To hang filters or a rain cover before its lens, a camera head needs a bridge that holds two 15 mm rods, 30 mm to each side of the lens's roll axis and 60 mm above it. It sits on a 15 mm square rail whose top is 56 mm above the axis and has M5 threads at 8 mm steps, the foremost 6 mm from its front end, so that it can be moved for balance. It also carries two stacks of steel trim plates, each plate 25 x 30 x 5 mm and up to four high, and the ends of a safety wire round the lens; the rods reach 128 mm ahead with 0.5 kg at their tips, where a hand may press with 50 N. Twelve a year are made, for outdoor use.

One M5 screw should free the bridge for balancing, so the rail has to stop it turning. A notch 15.2 mm wide and 7 mm deep straddles the rail, and the screw pulls the bridge down on it. Hand and accessories, 55 N together, make 7 Nm; over the 10 mm from the screw to the edge of the 20 mm thick body that is 700 N. On the foremost thread the rail ends 6 mm ahead of the screw, short of the body's edge, and the load rises to 1200 N, which an M5 holds too.

The body is milled from 6061, 84 mm wide, with 4.4 mm of metal outside each rod bore. An M4 set screw from each side grips its rod.

The trim plates lie on top, at 72 mm, on M4 threads 16 mm off centre. Four make a stack 20 mm high, which would bury the M5 head. So a post 18 mm wide rises between the stacks to 93 mm and keeps the screw in reach. Two M3 threads in the front face take the lens wire.

The part in CadQuery (millimetres):

```python
"""Rod bridge. Built about the roll axis."""

import cadquery as cq


def pair(x, y=0):
    return [(x, y), (-x, y)]


PITCH = {2: 0.4, 2.5: 0.45, 3: 0.5, 4: 0.7, 5: 0.8, 6: 1.0, 8: 1.25}
CLEAR = {2: 2.4, 2.5: 2.9, 3: 3.4, 4: 4.5, 5: 5.5}
LEAD_IN = 0.5
SADDLE_Y = 56
RAIL_W = 15
RODS = pair(30, 60)
ROD_D = 15
ROD_BRIDGE_T, ROD_BRIDGE_W, ROD_BRIDGE_LOW, WEIGHT_Y, POST_W, POST_TOP = 20, 84, 49, 72, 18, 93
WEIGHT_SCREW_X = 16
TETHER_SCREWS = pair(5.5, 66)


def top(z):
    return cq.Workplane("XY", origin=(0, 0, z))


def upper(y):
    """Workplane facing +Y, with its local y along X."""
    return cq.Workplane("ZX", origin=(0, y, 0))


def tap(body, face, spots, d, depth):
    """Blind threads, drilled three pitches deeper."""
    return (
        body.copyWorkplane(face)
        .pushPoints(spots)
        .cboreHole(d - PITCH[d], d, depth, depth=depth + 3 * PITCH[d])
    )


MIDDLE = [(0, 0)]

post = cq.Workplane("XY", origin=(0, ROD_BRIDGE_LOW, 0)).box(
    POST_W, POST_TOP - ROD_BRIDGE_LOW, ROD_BRIDGE_T, centered=(True, False, True)
)
saddle = cq.Workplane("XY", origin=(0, SADDLE_Y - RAIL_W / 2, 0)).box(
    RAIL_W + 0.2, RAIL_W, 2 * ROD_BRIDGE_T
)

part = (
    cq.Workplane("XY", origin=(0, ROD_BRIDGE_LOW, 0))
    .box(ROD_BRIDGE_W, WEIGHT_Y - ROD_BRIDGE_LOW, ROD_BRIDGE_T, centered=(True, False, True))
    .edges("|Z")
    .fillet(8)
    .union(post)
    .cut(saddle)
    .copyWorkplane(top(ROD_BRIDGE_T / 2))
    .pushPoints(RODS)
    .cskHole(ROD_D + 0.1, ROD_D + 2 * LEAD_IN, 90)
    .copyWorkplane(upper(POST_TOP))
    .pushPoints(MIDDLE)
    .cboreHole(CLEAR[5], 10, 7, depth=POST_TOP - SADDLE_Y)
    .copyWorkplane(upper(WEIGHT_Y))
    .pushPoints([(0, WEIGHT_SCREW_X), (0, -WEIGHT_SCREW_X)])
    .hole(4, WEIGHT_Y - ROD_BRIDGE_LOW)
)
part = tap(part, top(ROD_BRIDGE_T / 2), TETHER_SCREWS, 3, 7)
for side in (1, -1):
    part = part.cut(
        cq.Workplane("YZ", origin=(side * ROD_BRIDGE_W / 2, RODS[0][1], 0))
        .circle(4 / 2)
        .extrude(-side * 8)
    )

result = part
```
